Two of these stand on the front of an acetal block, 16 mm deep, that holds a syringe. A small aluminium plate pivots on one and hooks under the other.

From the block's face outward, the plate has a 2.5 mm thick lip with openings 4.1 mm wide at the pivot and 4.2 mm at the hook, then recesses 6.9 and 7 mm across up to its front at 8.1 mm. The plate needs about 0.1 mm of play to turn. At the hooking stud the lip's edge slides in sideways under the stud, and users do that with one fingertip, without looking. A screw in the plate pulls on each stud with 20 N.

Nothing may stand out of the plate's front. The part must come out for cleaning with a common tool, and solvent vapour is always present. 800 a year.

Solvent vapour and a rubbing pivot point to stainless steel, and 303 turns cleanly from bar.

The shank is 4 mm across and 2.6 mm long, which gives the 2.5 mm lip its 0.1 mm of play. The head is 6.6 mm across, so it passes both recesses, and ends 5.1 mm from the block, 3 mm below the plate's front. A 0.7 mm chamfer under the head presses the lip's edge in toward the block when the plate swings home, and a flat ring remains inside it to bear the load.

The shank's shoulder stops on the acetal, but only on a ring from 3 to 4 mm across, 5.5 mm². Acetal yields at about 65 MPa, so from some 360 N, or 0.2 N m on the screwdriver, the shank sinks in and the plate loses its 0.1 mm of play. Tighten the studs to 0.1 N m, also after cleaning: that presses with about 170 N, or 30 MPa, and leaves the plate free. Behind it is an M3 thread, 7 mm long with a 1 mm relief at the shoulder. The relief is the weakest section: the 170 N of tightening and the plate's 20 N make at most 190 N on 4.2 mm², or 45 MPa, and 303 yields at about 200 MPa. Six millimetres of thread is ample for acetal at that load.

A slot 1.2 mm wide and 1 mm deep takes a plain screwdriver. By its handle a hand easily passes 0.2 N m, so use that only to loosen the studs, and tighten them by the screwdriver's shaft: two fingertips that pinch a 5.5 mm shaft with 40 N, at a friction of 0.5, give about 0.1 N m.

The part in CadQuery (millimetres):

```python
"""Latch stud."""

import cadquery as cq

RELIEF = 1
LATCH_PLAY = 0.1
LATCH_LIP = 2.5
LATCH_STUD_D, LATCH_STUD_HEAD, LATCH_STUD_THREAD, LATCH_STUD_SLOT, LATCH_LEAD = 4, (6.6, 2.5), 7, 1.2, 0.7


def threaded_end(length):
    """The profile of an M3 stub below z = 0, with its relief."""
    return [(0, -length), (1.2, -length), (1.5, 0.3 - length), (1.5, -RELIEF), (1.15, -RELIEF), (1.15, 0)]


def latch_stud_profile():
    r, shoulder, rim, tall = LATCH_STUD_D / 2, LATCH_PLAY + LATCH_LIP, LATCH_STUD_HEAD[0] / 2, LATCH_STUD_HEAD[1]
    return [
        *threaded_end(LATCH_STUD_THREAD),
        (r, 0),
        (r, shoulder),
        (rim - LATCH_LEAD, shoulder),
        (rim, shoulder + LATCH_LEAD),
        (rim, shoulder + tall - 0.3),
        (rim - 0.3, shoulder + tall),
        (0, shoulder + tall),
    ]


def make_latch_stud():
    profile = latch_stud_profile()
    top = profile[-1][1]
    slot = (
        cq.Workplane("XY")
        .workplane(offset=top - 1)
        .rect(2 * LATCH_STUD_HEAD[0], LATCH_STUD_SLOT)
        .extrude(2)
    )
    return (
        cq.Workplane("XZ")
        .polyline(profile)
        .close()
        .revolve(360, (0, 0), (0, 1))
        .cut(slot)
    )


result = make_latch_stud()
```
